Design the crosspiece that carries a thrust load cell up and down between two lead screws. The datum is the midpoint between the screws, on the underside; x runs along the piece.

1. Screws of 12 mm stand at x = ±100. Their nuts bear from below with 48 mm flanges, a 19.94 mm pilot 3 mm high, and four M4 screws each on a 39 mm circle, at 45° to x, entering 10 mm.
2. The cell hangs 2 mm below. Its fixed end has M6 threads at x = -53, y = ±7.5; its free end reaches x = 65.
3. Thrust: 600 N upward, on the line x = 0.
4. The free end needs an adjustable overload stop.
5. A proximity switch looks down at x = 8 and needs a steel target.
6. At the top of its travel the piece passes between rails 250 mm apart.
7. Damp air; 100 a year.

The cell is held at one end, so thrust on the centre line bends the plate hardest at x = -53: 300 N × 153 mm = 45.9 N m. A bar of 6061-T6, 48 x 12 mm, takes that. With the two countersinks counted as cut right through, 21 mm of width is left, at 91 MPa against a yield near 240.

Its width matches the nuts' flanges. Round ends and a length of 248 mm keep it 1 mm clear of each rail.

Two 20 mm bores centre the nuts' pilots and let the screws through; a small lead-in underneath helps the pilots in. Eight M4 threads hold the nuts. The cell's M6 screws are countersunk from the top, which stays flat.

An M6 thread at x = 60, above the cell's free end, takes a set screw as overload stop. A countersunk M5 thread at x = 8 takes a magnetic steel screw as the switch's target. All of it is milled and drilled from two sides.

The model, in OpenSCAD:

```openscad
// Carriage plate.

$fn = 96;

CLEAR_M6 = 6.6;
SINK = 2.24;  // ISO 10642 head, in thread diameters
LEAD_IN = 0.4;
SCREW_X = 100;  // the screws' x
NUT_FLANGE = 48;
NUT_PILOT = 20;
NUT_PCD = 39;
BEAM_L = 248;
BEAM_W = NUT_FLANGE;
BEAM_T = 12;
CELL_HOLES = [106, 15];
OVERLOAD_X = 60;
HOME_X = 8;
eps = 0.01;

function polar(radius, angle) = [radius * cos(angle), radius * sin(angle)];

function bolt_circle(pcd, count, start) =
    [for (k = [0 : count - 1]) polar(pcd / 2, start + k * 360 / count)];

module drill(d, depth) {
    translate([0, 0, -depth - eps])
        cylinder(h = depth + 2 * eps, d = d);
}

// A bore with a lead-in.
module seat(d, depth) {
    drill(d, depth);
    translate([0, 0, -LEAD_IN])
        cylinder(h = LEAD_IN + eps, r1 = d / 2, r2 = d / 2 + LEAD_IN + eps);
}

module countersink(size, clear, depth) {
    cone = size * SINK / 2;
    drill(clear, depth);
    translate([0, 0, -cone])
        cylinder(h = cone + eps, r1 = 0, r2 = cone + eps);
}

NUT_SCREWS = bolt_circle(NUT_PCD, 4, 45);
FIXED_END = [for (t = [-1, 1]) [-CELL_HOLES[0] / 2, t * CELL_HOLES[1] / 2]];
SCREW_AXES = [for (s = [-1, 1]) [s * SCREW_X, 0]];
BEAM_TAPS = [for (axis = SCREW_AXES, screw = NUT_SCREWS) axis + screw];

module carriage_plan() {
    hull()
        for (s = [-1, 1])
            translate([s * (BEAM_L - BEAM_W) / 2, 0])
                circle(d = BEAM_W);
}

difference() {
    linear_extrude(BEAM_T)
        carriage_plan();

    for (p = SCREW_AXES)
        translate(p)
            rotate([180, 0, 0])
                seat(NUT_PILOT, BEAM_T);

    for (p = BEAM_TAPS)
        translate([p[0], p[1], BEAM_T])
            drill(4, BEAM_T);

    translate([OVERLOAD_X, 0, BEAM_T])
        drill(6, BEAM_T);

    for (p = FIXED_END)
        translate([p[0], p[1], BEAM_T])
            countersink(6, CLEAR_M6, BEAM_T);

    translate([HOME_X, 0, BEAM_T])
        countersink(5, 5, BEAM_T);
}
```
